This cover closes a small servo's gear train, holds its upper bearing and carries the mounting ears. Heights z are from the servo's base; x is from mid-length toward the output.
- Case below: top at z 28.8, 40.2 x 20.1 mm; locating wall 37.9 x 17.8, 0.6 high.
- Four 2 mm thread-forming screws rise at x ±17.85, y ±7.8 to z 33.7.
- Output, x 10.1: bearing 10 mm across, z 38 to 40.5, outer ring held, 200 N sideways; 6 mm shaft; horn above z 42.7.
- Gear pins, 2 mm: x -1.4 to z 39.7; x -10.4 to z 39.4. Their gears end at z 37.6 and 37.75.
- Wheels: 17.7 mm at the output, to z 35; 14.4 mm at x -1.4, z 35.6 to 37.6.
- Stop the gear's 2.5 mm pin (radius 5.9, top z 36.5) 95° each way from +x, at 0.95 N m.
- Four 4.5 mm mounting holes, 48.4 x 10.
- Label, 10.1 x 16.1 mm and 0.1 thick, glued on top at x -11.35; its face at z 40.8.
- 50,000 a year.

At 50,000 a year I mould it in PA6-GF30, stiff enough for bearing and ears. Everything inside opens downward, so the mould pulls straight.

A moulded seat can't hold a press fit, so eight ribs stand 0.04 mm a side into the bearing's path and crush. A lip above keeps the ring in. The pin sockets are hexagons, 1.96 mm across flats, for the same reason. The centre pin's socket ends at z 39.95, and the roof is at 40, so a round boss up to 40.8 covers it.

The output wheel nearly fills the width, so the walls are hollowed round it with 0.25 mm to spare at the narrow end. Two posts hang from the ceiling beside the wheel's axis. At stall the stop pin pushes 0.95 / 0.0059 = 161 N, so each post is notched to bed the pin and joined to the side wall.

The ears are 3.5 mm thick with a gusset each. The screws reach 4.9 mm into pilots of 1.7 mm.

The model, in CadQuery:

```python
"""Top cover."""

import math
import cadquery as cq

CASE_L, CASE_W, CASE_H = 40.6, 20.5, 40.8  # widest at the lower seam
CORNER_R = 0.9
EDGE_R = 0.3
WALL, INSIDE_R = 1.1, 0.3
DRAFT = 0.5
SLOPE = math.tan(math.radians(DRAFT))
PLAY = 0.05  # at spigots and lips, and under each gear
LEAD_IN = 0.2
LOW_SEAM_Z, SEAM_Z = 4.3, 28.8
COVER_L, COVER_W = (size - 2 * SLOPE * (SEAM_Z - LOW_SEAM_Z) for size in (CASE_L, CASE_W))
SCREW_X, SCREW_Y = 17.85, 7.8
SCREW_PLACES = [(i * SCREW_X, j * SCREW_Y) for i in (-1, 1) for j in (-1, 1)]
SCREW_PILOT_D = 1.7
LOW_PILOT_DEPTH, HIGH_PILOT_DEPTH = 6.5, 8.5  # under the shoulder and at the output end
COLUMN_R = 2
CRUSH, RIB_RELIEF, CRUSH_RIBS = 0.04, 0.03, 8  # moulded seats hold 0.05 across, so they grip by ribs: crushed a side, room a side between them
MESH_1 = (0.3, 9, 51, 0.4, 0.035)
MESH_4 = (0.5, 12, 34, 0.3, 0.015)  # pins and bearings are centred by crushed flats and ribs, whose centres the moulds hold within 0.03
TIP_CUT = 0.025  # off the tips of the teeth
OUTPUT_X = 10.1
CENTRE_X = OUTPUT_X - MESH_4[0] * (MESH_4[1] + MESH_4[2]) / 2
MOTOR_X = CENTRE_X - MESH_1[0] * (MESH_1[1] + MESH_1[2]) / 2  # the outer pin stands over the motor
PIN_D, CENTRE_PIN_L, OUTER_PIN_L = 2, 13.5, 8.5  # ground needles, which are never over size; the centre one reaches up into the roof's boss
SOCKET_SPARE, SOCKET_FLATS = 0.25, 1.96  # room above each pin; the six-sided sockets of deck and cover, whose flats it crushes
END_FLOAT = 0.25  # of each stack of gears, and of the output, between deck and cover; the tolerances add up to 0.22
WHEEL_GAP = 2 * END_FLOAT  # between wheels that pass over each other
WHEEL_1_Z = 28.05
WHEEL_1_H = 0.9
WHEEL_2_Z = WHEEL_1_Z + WHEEL_1_H + WHEEL_GAP
PINION_2_H = 2.7
HAT_H = 5.6
WHEEL_3_Z, WHEEL_3_H = 35.6, 2
PINION_2_Z = WHEEL_2_Z + HAT_H
BEARING_D = 10
BEARING_H = 2.5
BEARING_OUTER_BORE_D = 8.8
BEARING_CHAMFER = 0.15
UPPER_BEARING_Z = 38
STOP_PIN_D = 2.5
STOP_PIN_R = 5.9
TRAVEL = 95
SHOULDER_Z, LEDGE_Z, LEDGE_END_Z = 36.5, 39.3, 37.4
LEDGE_FROM_X, LEDGE_TO_X = -3.7, 17.2
ROOF_Z, ROOF_W, ROOF_END_X, ROOF_DRAFT = 40, 17.6, 19, 2
ROOF_FOOT_X, ROOF_BROW_X = -18.7, -16.9
ROOF_CORNER_R = 0.45
RELIEF_DEPTH = 0.35
GROOVE_X, GROOVE_W, GROOVE_R, PAD_CORNER_R = -1.15, 1.45, 3.6, 0.7
ROOF_RIB_W, ROOF_RING_R = 0.7, 3.1
PLINTH_X, PLINTH_L, PLINTH_W = -11.35, 10.8, 16.9
LABEL_T = 0.1
PLINTH_Z = CASE_H - LABEL_T
ROOF_BOSS_D = 4.5
COLLAR_D, COLLAR_TOP_D, COLLAR_Z, COLLAR_HOLE_D = 13, 11.4, 41.5, 6.7
TAB_SPAN, TAB_W, TAB_T, TAB_CORNER_R = 56, 18, 3.5, 0.5
TAB_HOLE_D, TAB_HOLES_X, TAB_HOLES_Y = 4.5, 48.4, 10  # standard servo bay, 48 to 49 x 10
TAB_POCKET_L, TAB_POCKET_W, TAB_POCKET_DEPTH = 5, 3, 2
GUSSET_T, GUSSET_L, GUSSET_H, GUSSET_KNEE_L, GUSSET_KNEE_H = 1.2, 3.7, 1.9, 2.7, 1.3
BLEND_R = 0.15  # along the edges of roof, gussets and tab holes
CEILING_Z, CEILING_W = 38.5, 15.2
BEARING_RING_D, PIN_BOSS_D = 12.2, 3.8
POST_T, POST_REACH, POST_Z, POST_NOTCH = 4.2, 5.2, 35.4, 0.35
WHEEL_PLAY = 0.25  # round the wheels that come near a wall
CENTRE_BOSS_Z, OUTER_BOSS_Z = WHEEL_3_Z + WHEEL_3_H + END_FLOAT - 2 * PLAY, PINION_2_Z + PINION_2_H + END_FLOAT - PLAY
CENTRE_PIN_Z, OUTER_PIN_Z = 26.2, 30.9


def level(z, x=0, y=0, down=False):
    """A workplane at that height, facing up or down."""
    return cq.Workplane(cq.Plane((x, y, z), (1, 0, 0), (0, 0, -1 if down else 1)))


def rounded(length, width, r):
    """A rectangle with rounded corners."""
    return cq.Sketch().rect(length, width).vertices().fillet(r)


def peg(x, y, d, z0, z1, draft=DRAFT):
    """A round boss or cored hole, d across at z0, that narrows toward z1."""
    height = abs(z1 - z0)
    end_r = d / 2 - height * math.tan(math.radians(draft))
    return cq.Workplane(obj=cq.Solid.makeCone(d / 2, end_r, height, cq.Vector(x, y, z0), cq.Vector(0, 0, 1 if z1 > z0 else -1)))


def lead_in(x, y, d, z):
    """The chamfer at the mouth of a hole that runs up from z."""
    return peg(x, y, d + 2 * LEAD_IN, z, z + 2 * LEAD_IN, 45)


def ribbed_seat(x, d, z0, z1):
    """A moulded seat for a round part of diameter d, which comes from below, with crush ribs over half of its round."""
    rib_d, plain_d = d - 2 * CRUSH, d + 2 * RIB_RELIEF
    ribs = level(z0, x).polarArray(rib_d / 2, 0, 360, CRUSH_RIBS).rect(1, math.pi * rib_d / CRUSH_RIBS / 2).extrude(z1 - z0)
    return (
        level(z0, x).circle(plain_d / 2).extrude(z1 - z0)
        .cut(ribs)
        .union(level(z0, x).circle(rib_d / 2).extrude(z1 - z0))
        .union(lead_in(x, 0, d, z0))
    )


def pin_socket(x, mouth_z, end_z):
    socket = level(mouth_z, x).polygon(6, SOCKET_FLATS / math.cos(math.pi / 6)).extrude(end_z - mouth_z)
    return socket.union(lead_in(x, 0, PIN_D, mouth_z))


def side_cut(points, width):
    """An outline in x and z, drawn across the case."""
    return cq.Workplane("XZ").polyline(points).close().extrude(width / 2, both=True)


def case_room(length, width, column_r, z0, z1, draft=DRAFT):
    """The inside of the case between its four screw columns; the sizes hold at z0, and it narrows upward."""
    top_r = column_r + (z1 - z0) * math.tan(math.radians(draft))
    room = level(z0).rect(length, width).extrude(z1 - z0, taper=draft)
    for i in (-1, 1):
        for j in (-1, 1):
            column = level(z1, i * (SCREW_X + top_r), j * (SCREW_Y + top_r), down=True)
            room = room.cut(column.placeSketch(rounded(4 * top_r, 4 * top_r, top_r)).extrude(z1 - z0, taper=draft))
    return (
        room.edges()
        .filter(lambda e: abs(e.tangentAt(0).z) > 0.5
                and (abs(e.Center().x) > SCREW_X + column_r / 4 or abs(e.Center().y) > SCREW_Y + column_r / 4))
        .fillet(INSIDE_R)
    )


def wheel_of(mesh):
    return mesh[0], mesh[2], -mesh[3], mesh[4]


def tip_d(module, teeth, shift, _):
    return module * (teeth + 2 + 2 * shift) - 2 * TIP_CUT


half_l, tab_z, field_z = COVER_L / 2, SEAM_Z + TAB_T, ROOF_Z - RELIEF_DEPTH
roof_foot_z = SHOULDER_Z - WALL / 2

brow_l, brow_h = ROOF_BROW_X - ROOF_FOOT_X, ROOF_Z - SHOULDER_Z
roof = (
    level(roof_foot_z, (ROOF_END_X - half_l) / 2)
    .rect(ROOF_END_X + half_l, ROOF_W)
    .extrude(ROOF_Z - roof_foot_z, taper=ROOF_DRAFT)
    .cut(side_cut([(ROOF_FOOT_X - brow_l, SHOULDER_Z - brow_h), (ROOF_BROW_X + brow_l, ROOF_Z + brow_h),
                   (ROOF_FOOT_X - brow_l, ROOF_Z + brow_h)], CASE_W))
    .edges().filter(lambda e: abs(e.tangentAt(0).z) > 0.5).fillet(ROOF_CORNER_R)
    .faces(">Z").edges().fillet(BLEND_R)
)

room = case_room(COVER_L - 2 * WALL, COVER_W - 2 * WALL, COLUMN_R, SEAM_Z, LEDGE_Z)
room = room.intersect(side_cut([(-half_l, SEAM_Z), (half_l, SEAM_Z), (half_l, LEDGE_END_Z - 1.3 * WALL), (LEDGE_TO_X - WALL / 3, LEDGE_Z - WALL),
                                (LEDGE_FROM_X, LEDGE_Z - WALL), (-half_l, SHOULDER_Z - WALL)], CASE_W))
vault_x, vault_end_x, vault_z = ROOF_BROW_X + WALL, SCREW_X - COLUMN_R - EDGE_R, PLINTH_Z - WALL
plinth_end_x = PLINTH_X + PLINTH_L / 2 - WALL
room = room.union(side_cut([(vault_x + EDGE_R, tab_z), (vault_end_x, tab_z), (vault_end_x, CEILING_Z), (plinth_end_x + EDGE_R, CEILING_Z),
                            (plinth_end_x, vault_z), (vault_x + 2 * EDGE_R, vault_z)], CEILING_W))
room = (
    room
    .union(peg(OUTPUT_X, 0, tip_d(*wheel_of(MESH_4)) + 2 * (WHEEL_PLAY + SLOPE * (POST_Z - SEAM_Z)), SEAM_Z, POST_Z))  # the walls are hollowed round the output wheel
    .cut(peg(OUTPUT_X, 0, BEARING_RING_D, CEILING_Z, UPPER_BEARING_Z))
    .cut(peg(CENTRE_X, 0, PIN_BOSS_D, CEILING_Z, CENTRE_BOSS_Z))
    .cut(peg(MOTOR_X, 0, PIN_BOSS_D, vault_z, OUTER_BOSS_Z))
)
# two posts, notched to bed the stop pin, and thinned where they join the wall
post_points = [(POST_REACH, 0), (CASE_W / 2, 0), (CASE_W / 2, WALL), (COVER_W / 2 - WALL - EDGE_R, WALL), (STOP_PIN_R + STOP_PIN_D / 2, POST_T), (POST_REACH, POST_T)]
post = (
    level(POST_Z)
    .polyline([(x, y + STOP_PIN_D / 2 - POST_NOTCH) for x, y in post_points]).close()
    .extrude(CEILING_Z - POST_Z)
    .cut(level(POST_Z, STOP_PIN_R, -PLAY).circle(STOP_PIN_D / 2 + PLAY).extrude(CEILING_Z - POST_Z))
    .rotate((0, 0, 0), (0, 0, 1), TRAVEL)
    .translate((OUTPUT_X, 0, 0))
)
room = room.cut(post).cut(post.mirror("XZ"))

tabs = (
    level(SEAM_Z)
    .placeSketch(rounded(TAB_SPAN, TAB_W, TAB_CORNER_R))
    .extrude(TAB_T, taper=DRAFT)
    .faces(">Z").edges().fillet(EDGE_R / 2)
)

gusset = (
    side_cut([(half_l + x, tab_z + z) for x, z in ((-WALL / 2, 0), (GUSSET_L, 0), (GUSSET_KNEE_L, GUSSET_KNEE_H), (-WALL / 2, GUSSET_H))], GUSSET_T)
    .edges("|Y").edges(">>Z[-2]").fillet(GUSSET_KNEE_H)
    .edges()
    .filter(lambda e: abs(e.Center().y) > BLEND_R and e.Center().z > tab_z + BLEND_R and e.Center().x > half_l)
    .fillet(BLEND_R)
)

cover = (
    level(SEAM_Z)
    .placeSketch(rounded(COVER_L, COVER_W, CORNER_R))
    .extrude(ROOF_Z - SEAM_Z, taper=DRAFT)
    .intersect(side_cut([(-half_l - 1, SEAM_Z), (half_l + 1, SEAM_Z), (half_l + 1, LEDGE_END_Z), (half_l, LEDGE_END_Z), (LEDGE_TO_X, LEDGE_Z), (LEDGE_FROM_X, LEDGE_Z),
                         (-half_l, SHOULDER_Z), (-half_l - 1, SHOULDER_Z)], CASE_W))
    .edges()
    .filter(lambda e: e.BoundingBox().zmin > tab_z and (abs(e.Center().y) > 1 or abs(e.Center().x) > half_l - 1))
    .fillet(EDGE_R)
    .union(roof)
    .union(tabs)
    .union(gusset)
    .union(gusset.mirror("YZ"))
)

# cross groove that bends round the boss, and rounds the corners of the collar's pad
pad_w = ROOF_W - 2 * (ROOF_Z - roof_foot_z) * math.tan(math.radians(ROOF_DRAFT))
pad = level(field_z, GROOVE_X + GROOVE_W + ROOF_END_X / 2).placeSketch(rounded(ROOF_END_X, pad_w, PAD_CORNER_R)).extrude(RELIEF_DEPTH)
groove = (
    level(field_z, GROOVE_X)
    .box(GROOVE_W + PAD_CORNER_R, CASE_W, RELIEF_DEPTH, centered=(False, True, False))
    .cut(pad)
    .union(level(field_z, CENTRE_X).circle(GROOVE_R).extrude(RELIEF_DEPTH))
    .intersect(level(field_z, GROOVE_X).box(CASE_L, 2 * CASE_W, RELIEF_DEPTH, centered=(False, True, False)))
)
cover = cover.cut(groove)

# sunken field between the plinth and the cross rib
field = (
    level(field_z, PLINTH_X + PLINTH_L / 2)
    .box(GROOVE_X - ROOF_RIB_W - PLINTH_X - PLINTH_L / 2, PLINTH_W - ROOF_RIB_W, RELIEF_DEPTH, centered=(False, True, False))
    .cut(level(field_z, CENTRE_X).circle(ROOF_RING_R).extrude(RELIEF_DEPTH))
)
cover = cover.cut(field)

# plinth for the label
plinth = level(ROOF_Z, PLINTH_X).placeSketch(rounded(PLINTH_L, PLINTH_W, ROOF_CORNER_R)).extrude(PLINTH_Z - ROOF_Z, taper=ROOF_DRAFT)
cover = cover.union(plinth).faces(">Z").edges().fillet(EDGE_R / 2)
cover = cover.union(peg(CENTRE_X, 0, ROOF_BOSS_D, field_z, CASE_H, ROOF_DRAFT)).faces(">Z").edges().fillet(EDGE_R)

collar = cq.Solid.makeCone(COLLAR_D / 2, COLLAR_TOP_D / 2, COLLAR_Z - ROOF_Z, cq.Vector(OUTPUT_X, 0, ROOF_Z), cq.Vector(0, 0, 1))
cover = (
    cover.union(cq.Workplane(obj=collar))
    .edges("%CIRCLE")
    .filter(lambda e: e.radius() > COLLAR_HOLE_D / 2 and e.Center().x > OUTPUT_X / 2)
    .fillet(EDGE_R)
)

seat_z = UPPER_BEARING_Z + BEARING_H
cover = (
    cover.cut(room)
    .cut(ribbed_seat(OUTPUT_X, BEARING_D, UPPER_BEARING_Z, seat_z))
    .cut(level(seat_z, OUTPUT_X).circle(BEARING_OUTER_BORE_D / 2).extrude(BEARING_CHAMFER))
    .cut(level(seat_z, OUTPUT_X).circle(COLLAR_HOLE_D / 2).extrude(COLLAR_Z - seat_z))
    .cut(pin_socket(CENTRE_X, CENTRE_BOSS_Z, CENTRE_PIN_Z + CENTRE_PIN_L + SOCKET_SPARE))
    .cut(pin_socket(MOTOR_X, OUTER_BOSS_Z, OUTER_PIN_Z + OUTER_PIN_L + SOCKET_SPARE))
)
for x, y in SCREW_PLACES:
    cover = cover.cut(peg(x, y, SCREW_PILOT_D, SEAM_Z, SEAM_Z + (HIGH_PILOT_DEPTH if x > 0 else LOW_PILOT_DEPTH)))
    cover = cover.cut(lead_in(x, y, SCREW_PILOT_D, SEAM_Z))

for i in (-1, 1):
    for j in (-1, 1):
        cover = cover.cut(peg(i * TAB_HOLES_X / 2, j * TAB_HOLES_Y / 2, TAB_HOLE_D, SEAM_Z, tab_z, -DRAFT))
cover = (
    cover.edges("%CIRCLE")
    .filter(lambda e: abs(e.Center().z - tab_z) < PLAY and e.IsClosed())
    .fillet(BLEND_R)
)
for i in (-1, 1):
    pocket = level(SEAM_Z, i * TAB_HOLES_X / 2).placeSketch(rounded(TAB_POCKET_L, TAB_POCKET_W, TAB_CORNER_R))
    cover = cover.cut(pocket.extrude(TAB_POCKET_DEPTH, taper=ROOF_DRAFT))

result = cover
```
